- Holds the fixed ends of two brake shoes that grip a turning drum.
- Datum: the drum's axis, and the drum's top face.
- Shoe pins: 25 mm in diameter, upright, at x = 145 and y = ±115. The shoes' mid-plane is 25 mm below the datum face.
- Each pin is pushed outward along y with 12 kN. When the brake slips, 8 kN along x is added, in opposite directions at the two pins.
- Support: a welded upright web above, x = 124 to 149 and y = ±56, hanging from a bracket 49 mm above the datum face.
- Bosses: one round each pin, 40 mm in diameter, welded under the plate and bored with it. They end 14 mm below the datum face.
- A motor case, 240 mm in diameter, stands still in the middle. The drum, 299 mm in diameter, turns right underneath.
- Open to rain and mud.
- 100 a year.

The pins are pushed well below the plate that holds them, so the plate bends across its thickness. With its underside 2 mm above the drum, a 25 mm plate has its middle 39.5 mm above the shoes. Then 12 kN gives 0.47 kNm in each arm. At the web's ends the arm is 62 mm wide, so the stress is 470,000 / 6,500 = 72 MPa. The braking force also bends the arm sideways: 8 kN at 59 mm from the web's end adds 470,000 / 16,000 = 29 MPa, and its twist comes on top. That leaves S355 a good margin.

I cut it by laser as a bar beside the motor case, with 4 mm of air. The back edge runs straight at x = 185 as far as both ends of the web and only then tapers to a radius of 24 round each pin, because the bending is worst at the web's ends.

The two 25 H7 bores are machined after welding. Only then are they sure to stand parallel, and a leaning pin would wear its lining on one edge.

The model, in CadQuery:

```python
"""Brake anchor. z = 0 is its underside, 2 mm above the drum's top face; x and y are from the drum's axis."""

import math
import cadquery as cq


def sin(degrees):
    return math.sin(math.radians(degrees))


def cos(degrees):
    return math.cos(math.radians(degrees))


def polar(r, degrees):
    return r * cos(degrees), r * sin(degrees)


SIDES = (-1, 1)
LEAD_IN = 0.5

MOTOR_D = 240
ANCHOR_PIN = (145, 115)
ANCHOR_PIN_D = 25
ANCHOR_T = 25
ANCHOR_PINS = [(ANCHOR_PIN[0], side * ANCHOR_PIN[1]) for side in SIDES]
ANCHOR_WEB_W = 112
ANCHOR_R, ANCHOR_BACK = 24, 185  # the anchor is widest at the web's ends, where its arms bend most
ANCHOR_OUTLINE = [
    (*ANCHOR_PINS[0], ANCHOR_R),
    *[(ANCHOR_BACK - ANCHOR_R, side * ANCHOR_WEB_W / 2, ANCHOR_R) for side in SIDES],
    (*ANCHOR_PINS[1], ANCHOR_R),
    (0, 0, -MOTOR_D / 2 - 4),
]


def outline(rounds):
    """A wire bounded by the circles (x, y, r) and their common tangents."""
    tangents = []
    for (x0, y0, r0), (x1, y1, r1) in zip(rounds, [*rounds[1:], rounds[0]]):
        out = math.degrees(math.atan2(y1 - y0, x1 - x0) - math.acos((r0 - r1) / math.hypot(x1 - x0, y1 - y0)))
        (dx0, dy0), (dx1, dy1) = polar(r0, out), polar(r1, out)
        tangents.append(((x0 + dx0, y0 + dy0), (x1 + dx1, y1 + dy1)))
    wire = cq.Workplane("XY").moveTo(*tangents[0][0])
    for (_, end), (onward, _) in zip(tangents, [*tangents[1:], tangents[0]]):
        wire = wire.lineTo(*end).tangentArcPoint(onward, relative=False)
    return wire.close()


anchor = (
    outline(ANCHOR_OUTLINE)
    .extrude(ANCHOR_T)
    .faces(">Z")
    .workplane(origin=(0, 0, 0))
    .pushPoints(ANCHOR_PINS)
    .cskHole(ANCHOR_PIN_D, ANCHOR_PIN_D + 2 * LEAD_IN, 90)
)

result = anchor
```
